A wheel brings vials under a needle that moves only vertically, 65.5 mm from the wheel's axis. It holds sixteen vials (12 x 32 mm) and three bottles (15 x 45 mm), gripped by hand. One sector stays open for the syringe carriage, which needs a 40 mm circle about the needle's line but comes no nearer than 47 mm to the wheel's axis.

Datum: the hub's face, z = 0 upward, angles from the open sector's middle.

- The hub has a 20 mm boss, a 3 mm dowel at radius 20, 212.7 degrees, and M3 threads at radius 23, at 32.7, 152.7 and 272.7 degrees.
- The needle's lowest point in a vial is z = -17.5.
- A slotted switch, 5 mm wide at radius 44.5, must be broken once a turn, at -69.3 degrees. Its arms reach z = -28.5 and its slot's floor is at -37.
- A fixed tray lies below z = -34.5, and its rim, from radius 76 outward, rises to z = -27.5. Above the rim, the tower's fixed cover comes in to radius 76.5. Stay within radius 75.5.
- A cap lies over the wheel, held by the same three screws. Its brim reaches radius 52. Beyond that, a hollow fin over each edge of the open sector leaves room for a 2 mm wall below z = 11.5.

The needle and its guide press down with 7.5 N. Solvents drip on it. Volume: 4,000 a year.

Nineteen pockets at 1/22 turn stand 18.6 mm apart and leave four pitches for the open sector. Its edges lie 23.2 degrees either side, so the carriage's circle clears them by over 4 mm.

PP-GF30 withstands the solvents and is stiff enough for the disc. One moulding replaces nineteen machined holders.

Vials stand 23 mm deep and bottles 30, which leaves 9 and 15 mm to grip. The vials' floors come 3 mm below the needle's lowest point. Pockets are 12.3 and 15.3 mm at the floor and widen upward as a lead-in.

The top disc is 2.5 mm thick, with a drum of 44.5 mm mean radius beneath, which stays 1.5 mm clear of the carriage. A ring ties the tubes together, and walls close the cut edges and join the end tubes, so the open sector doesn't leave them loose. The tubes are cored under the vials to keep sections thin.

A 1.4 mm vane under the drum enters the switch and clears its floor by 3 mm.

The model, in CadQuery:

```python
"""Turret. z = 0 is its top face, 2.5 above the hub's face; x points at the open sector's middle."""

import math
import cadquery as cq

WALL = 2.5  # top disc
DRAFT = 0.6  # mouldings, degrees
LEAN = math.tan(math.radians(DRAFT))
THIN_ROOT_R = 1
RIB_ROOT_R = 0.8
TURRET_R = 75
TURRET_RIM = 9
POCKET_R, POCKET_PITCH, POCKETS, BOTTLES = 65.5, 360 / 22, 19, 3
FIRST_POCKET = 2 * POCKET_PITCH  # from the middle of the open sector
TURRET_TURN = 192 - FIRST_POCKET  # where the open sector stands in the tower at rest, degrees; the switch stands at 90
OPEN_HALF = 23.2
TUBE_L = 32
BOTTLE_D, BOTTLE_DEEP, BOTTLE_TUBE_D = 15.3, 30, 18  # 4 mL wash bottle, 15 x 45
VIAL_D, VIAL_MOUTH, VIAL_DEEP, VIAL_TUBE_D = 12.3, 14.6, 23, 17  # 2 mL sample vial, 12 x 32
END_WALL_UP, END_WALL_DOWN, END_WALL_KNEE_R = 8.5, 10, 60
EDGE_BREAK, TUBE_END_R = 0.5, 1.5  # on the rim and the pockets' mouths; under the tubes
DRUM_R, DRUM_L, INDEX_VANE_L = 44.5, 25, 36.5
THIN = 2  # walls of the turret, its cap and the tray
CAP_RING_R = 52
CAP_SCREW_R = 23
HUB_BOSS_D = 20
DOWEL_R, DOWEL_TURN = 20, FIRST_POCKET + 180
CLEAR_M3 = 3.4


def level(z):
    """Sketch in x, y; depth runs up."""
    return cq.Workplane("XY", origin=(0, 0, z))


def polar(r, angle):
    return r * math.cos(math.radians(angle)), r * math.sin(math.radians(angle))


def about_z(body, angle):
    return body.rotate((0, 0, 0), (0, 0, 1), angle)


def turned(*points, arc=360, start=0):
    """A profile in r, z revolved about z."""
    return about_z(cq.Workplane("XZ").polyline(points).close().revolve(arc, (0, 0), (0, 1)), start)


def copies(body, centres):
    return cq.Workplane("XY").pushPoints(centres).eachpoint(lambda at: body.val().moved(at))


def pocket_places():
    return [polar(POCKET_R, FIRST_POCKET + k * POCKET_PITCH) for k in range(POCKETS)]


def room(d, deep, *wall):
    """What a bottle or a vial stands in."""
    return turned((0, -deep), (d / 2, -deep), *wall).faces("<Z").edges().fillet(RIB_ROOT_R)


def mouth(d):
    return (d / 2, -EDGE_BREAK), (d / 2 + EDGE_BREAK / 2, 0), (0, 0)


def tube(d):
    return level(-1).circle(d / 2).extrude(1 - TUBE_L, taper=DRAFT).faces("<Z").edges().fillet(TUBE_END_R)


def radial_block(turn, u0, u1, v0, v1, depth):
    """A block with draft, along the radius at this angle, from just under the top face."""
    block = level(-EDGE_BREAK).center((u0 + u1) / 2, (v0 + v1) / 2).rect(u1 - u0, v1 - v0).extrude(depth, taper=DRAFT)
    return about_z(block, turn)


def ring_wall(r, width, z, depth, start=0, arc=360):
    """A round wall with draft, standing on z or hanging from it."""
    lean = abs(depth) * LEAN
    return turned((r - width / 2, z), (r + width / 2, z), (r + width / 2 - lean, z + depth), (r - width / 2 + lean, z + depth), start=start, arc=arc)


places = pocket_places()
turret = turned(
    (HUB_BOSS_D / 2 + 0.1, 0), (TURRET_R - EDGE_BREAK, 0), (TURRET_R, -EDGE_BREAK), (TURRET_R - TURRET_RIM * LEAN, -TURRET_RIM),
    (TURRET_R - THIN + TURRET_RIM * LEAN, -TURRET_RIM), (TURRET_R - THIN, -WALL), (HUB_BOSS_D / 2 + 0.1, -WALL),
)
turret = turret.cut(turned(
    (DRUM_R + THIN / 2 - 0.3, 1), (TURRET_R + 1, 1), (TURRET_R + 1, -TUBE_L), (DRUM_R + THIN / 2 - 0.3, -TUBE_L),
    start=-OPEN_HALF, arc=2 * OPEN_HALF,
))
turret = turret.union(ring_wall(DRUM_R, THIN, 0, -DRUM_L))
turret = (
    turret.edges("%CIRCLE")
    .filter(lambda e: abs(e.Center().z + WALL) < 0.1 and abs(e.radius() - DRUM_R) < THIN and e.Length() > DRUM_R)
    .fillet(THIN_ROOT_R)
)

# index vane
vane_start, vane_arc = 90 - TURRET_TURN - 3, 6
vane_in, vane_out = DRUM_R - 1.4 / 2, DRUM_R + 1.4 / 2
vane_mid, vane_end = vane_start + vane_arc / 2, vane_start + vane_arc
turret = turret.union(
    level(-DRUM_L)
    .moveTo(*polar(vane_out, vane_start))
    .threePointArc(polar(vane_out, vane_mid), polar(vane_out, vane_end))
    .lineTo(*polar(vane_in, vane_end))
    .threePointArc(polar(vane_in, vane_mid), polar(vane_in, vane_start))
    .close()
    .extrude(DRUM_L - INDEX_VANE_L, taper=DRAFT)
)

for turn in (-OPEN_HALF, OPEN_HALF):  # end walls of the open sector
    tie = math.copysign(3, turn)
    gusset = (
        cq.Workplane("XZ")
        .polyline([(0, 0), (80, 0), (80, 5 - END_WALL_DOWN), (END_WALL_KNEE_R, 1 - DRUM_L), (0, 1 - DRUM_L)])
        .close()
        .extrude(5, both=True)
    )
    end_wall = radial_block(turn, DRUM_R, TURRET_R + 0.2, -THIN / 2, THIN / 2, -DRUM_L)
    turret = turret.union(end_wall.intersect(about_z(gusset, turn)))
    one_side, other_side = [
        cq.selectors.NearestToPointSelector(
            (cq.Location((0, 0, 0), (0, 0, 1), turn) * cq.Location((DRUM_R + THIN / 2, v, -DRUM_L / 2))).toTuple()[0]
        )
        for v in (-THIN / 2, THIN / 2)
    ]
    turret = turret.edges(one_side + other_side).fillet(RIB_ROOT_R)
    turret = turret.union(radial_block(turn, POCKET_R - 3.5, POCKET_R + 1.5, *sorted((0, tie)), -END_WALL_DOWN - 6))  # ties it to the first tube
    turret = turret.union(radial_block(turn, CAP_RING_R + 0.5, TURRET_R + 0.2, -THIN / 2, THIN / 2, END_WALL_UP + EDGE_BREAK))

turret = turret.union(ring_wall(POCKET_R, 4.6, -1, 3 - TUBE_L, FIRST_POCKET, (POCKETS - 1) * POCKET_PITCH))  # ties the tubes together
for d, centres in ((BOTTLE_TUBE_D, places[:BOTTLES]), (VIAL_TUBE_D, places[BOTTLES:])):
    turret = turret.union(copies(tube(d), centres))

bottle = room(BOTTLE_D, BOTTLE_DEEP, *mouth(BOTTLE_D + 2 * BOTTLE_DEEP * LEAN))
vial = room(VIAL_D, VIAL_DEEP, (VIAL_D / 2 + 0.2, -8), *mouth(VIAL_MOUTH - EDGE_BREAK))
turret = turret.cut(copies(bottle, places[:BOTTLES])).cut(copies(vial, places[BOTTLES:]))

# cored under each vial
core = level(-VIAL_DEEP - THIN).circle(VIAL_D / 2).extrude(-TUBE_L / 2, taper=-DRAFT).faces(">Z").edges().fillet(RIB_ROOT_R)
turret = turret.cut(copies(core, places[BOTTLES:]))

turret = turret.cut(level(0).polarArray(CAP_SCREW_R, FIRST_POCKET, 360, 3).circle(CLEAR_M3 / 2).extrude(-WALL))
turret = turret.cut(level(0).pushPoints([polar(DOWEL_R, DOWEL_TURN)]).circle(3.25 / 2).extrude(-WALL))

result = turret
```
